A robot's lower arm is driven on its right side. On the left it needs a journal, at both the shoulder and the elbow, through which the cable harness passes.

Datum: outer face of the arm's cheek, z outward. The cheek is 12 mm thick, with a 60.4 mm bore, six M4 threads on a 73 mm circle and an 82.5 mm seat. A 60 × 1.5 O-ring seals under the journal's seat, in a recess at the bore's mouth, 64 mm across and 1.2 mm deep. Inside, a lip seal of 60 mm bore runs from z = -15 to -23, and a 60 × 78 mm bearing from z = -23 to -33. The journal is pushed in from outside through both, and must come out again for service. A plastic cable liner, 52.7 mm outside, goes into it and needs two M4 threads.

Normal radial load is below 400 N. A crash onto the stops can put 34 kN on the bearing. 6,000 a year.

The journal needs a smooth ground track and strength in a crash, so it is C45 steel, turned from tube, drilled and plunge-ground.

- Outside it is 60.01 mm, a light press in the bearing's inner ring. In the cheek's 60.4 mm bore it can find the bearing's centre before the screws clamp it.
- The 53 mm bore takes the liner and leaves a 3.5 mm wall. In a crash the bearing's middle lies 28 mm from the flange: 34,000 × 28 / 8,300 mm³ = 115 MPa, which C45 bears.
- The flange is 81 mm across and 3.5 mm thick, with six screw holes.
- Two M4 threads between them hold the liner. Longer screws in the same threads push against the cheek and draw the stub out.
- A 25° cone, 2.5 mm long, leads it through the seal's lip.

The part in build123d (millimetres):

```python
"""Hollow stub."""

import math
from collections import namedtuple
from build123d import *

SNUG = 0.01  # seats of inner rings are ground to k5
Thread = namedtuple("Thread", "pitch clear head key")
METRIC = {3: Thread(0.5, 3.4, 5.5, 2.5), 4: Thread(0.7, 4.5, 7, 3), 5: Thread(0.8, 5.5, 8.5, 4), 6: Thread(1, 6.6, 10, 5), 8: Thread(1.25, 9, 13, 6)}


def polar(r, angle, x=0, y=0):
    return (x + r * math.cos(math.radians(angle)), y + r * math.sin(math.radians(angle)))


def ring(pcd, n, start=None):
    return [polar(pcd / 2, (180 / n if start is None else start) + 360 * k / n) for k in range(n)]


STUB_FACE = 73
SUPPORT, SUPPORT_SEAL = (60, 78, 10), (60, 80, 8)  # bore, outside, width
STUB_BORE, STUB_FLANGE, STUB_FLANGE_T, STUB_SCREWS = 53, 81, 3.5, ring(73, 6, 0)
STUB_JACKS = ring(73, 2, 90)
ARM_FLOOR = 88


def arcs(wheels, grow=0):
    """Start, middle and end of each arc of a band drawn anticlockwise round wheels (x, y, r); a negative r is a hollow."""
    hubs = [(Vector(x, y), r + grow) for x, y, r in wheels]
    leaves = [math.atan2((b - a).Y, (b - a).X) - math.acos((ra - rb) / (b - a).length) for (a, ra), (b, rb) in zip(hubs, hubs[1:] + hubs[:1])]
    found = []
    for (hub, r), start, end in zip(hubs, leaves[-1:] + leaves, leaves):
        sweep_by = (end - start) % math.tau if r > 0 else -((start - end) % math.tau)
        found.append([hub + Vector(math.cos(a), math.sin(a)) * r for a in (start, start + sweep_by / 2, end)])
    return found


def outline(wheels, grow=0):
    if len(wheels) == 1:
        return Wire.make_circle(wheels[0][2] + grow, Plane((*wheels[0][:2], 0)))
    bends = arcs(wheels, grow)
    return Wire([edge for a, b in zip(bends, bends[1:] + bends[:1]) for edge in (Edge.make_three_point_arc(*a), Edge.make_line(a[2], b[0]))])


def prism(plane, wheels, low, high, grow=0):
    return Solid.extrude(plane.offset(low) * Face(outline(wheels, grow)), plane.z_dir * (high - low))


def spun(plane, points, at=(0, 0)):
    """Points (r, h) revolved about the plane's normal."""
    half = Face(Wire.make_polygon([(*polar(r, 37), h) for r, h in points]))
    return plane.location * Pos(*at) * Solid.revolve(half, 360, Axis.Z)


class Feature:
    """Metal that is cut away over or under a plane."""

    def __init__(self, kind, name, plane, spots=((0, 0),), spares=False, **sizes):
        self.kind, self.name, self.plane, self.spots, self.spares = kind, name, plane, spots, spares
        self.__dict__.update(sizes)

    def solids(self):
        if self.kind in ("face", "pocket"):
            whole = prism(self.plane, self.wheels, 0, self.height, self.grow)
            return [whole - prism(self.plane, self.wheels, -1, self.height + 1, -self.land) if self.spares else whole]
        if self.kind == "groove":
            way = Pos(0, 0, -self.depth) * Face(outline([(*polar(self.r, self.start), self.d / 2), (0, 0, self.r + self.d / 2 - 0.001),
                                                         (*polar(self.r, self.end), self.d / 2), (0, 0, self.d / 2 - self.r + 0.001)]))
            return [self.plane * Solid.extrude(way, (0, 0, self.depth + 1))]
        return [spun(self.plane, [(0, self.profile[0][1]), *self.profile, (0, self.profile[-1][1])], spot) for spot in self.spots]


def drilled(name, plane, spots, d, depth):
    return Feature("drill", name, plane, spots, d=d, depth=depth, profile=[(d / 2, 0.1), (d / 2, -depth)])


def tapped(name, plane, spots, m, depth, fine=None):
    pitch = fine or METRIC[m].pitch
    core, drill = round(m - pitch, 1), depth + 2 * pitch
    return Feature("tap", name, plane, spots, m=m, fine=fine, d=core, depth=depth, drill=drill, profile=[(m / 2, 0.1), (m / 2, -depth), (core / 2, -depth), (core / 2, -drill)])


def machine(features):
    """Cuts the features from the part that is being built."""
    for kinds in (("face",), ("pocket", "back", "groove"), ("drill", "ream", "tap")):
        if solids := [solid for feature in features if feature.kind in kinds for solid in feature.solids()]:
            add(solids, mode=Mode.SUBTRACT, clean=False)
    for feature in features:
        if feature.kind == "bore":
            add(feature.solids(), mode=Mode.SUBTRACT, clean=False)


Turned = namedtuple("Turned", "outside inside cuts leads", defaults=((), ()))
BREAK, SEAL_LEAD = 0.4, 25  # chamfer of turned edges; angle of the cones (z, length) that lead a lip seal onto its track


def contour(steps, sense, leads=()):
    """The points (r, z) of an outside (1) or a bore (-1), with each edge that stands out chamfered."""
    points = []
    for k, (d, low, high) in enumerate(steps):
        for z, way, other in ((low, 1, k - 1), (high, -1, k + 1)):
            stands_out = d and (other in (-1, len(steps)) or sense * (d - steps[other][0]) > 2 * BREAK)
            along, across = next(((length, length * math.tan(math.radians(SEAL_LEAD))) for end, length in leads if end == z), (BREAK, BREAK))
            points += [(d / 2 - sense * across, z), (d / 2, z + way * along)][::way] if stands_out else [(d / 2, z)]
    return points


def turned(sizes, *grooves):
    bore = sizes.inside or [(0, sizes.outside[0][1], sizes.outside[-1][2])]
    with BuildPart() as piece:
        with BuildSketch(Plane.XZ):
            Polygon(*contour(sizes.outside, 1, sizes.leads), *contour(bore, -1)[::-1], align=None)
        revolve(axis=Axis.Z)
        machine(sizes.cuts)
        if grooves:
            add(grooves, mode=Mode.SUBTRACT)
    return piece.part


STUB_LEAD = 2.5
STUB_END = STUB_FACE - SUPPORT_SEAL[2] - SUPPORT[2] - STUB_LEAD - ARM_FLOOR
STUB = Turned([(SUPPORT[0] + SNUG, STUB_END, 0), (STUB_FLANGE, 0, STUB_FLANGE_T)], [(STUB_BORE, STUB_END, STUB_FLANGE_T)],
              [drilled("screw holes", Plane.XY.offset(STUB_FLANGE_T), STUB_SCREWS, METRIC[4].clear, STUB_FLANGE_T + 0.5),
               tapped("jacking threads", Plane.XY.offset(STUB_FLANGE_T), STUB_JACKS, 4, STUB_FLANGE_T + 1.5)], [(STUB_END, STUB_LEAD)])

result = turned(STUB)
```
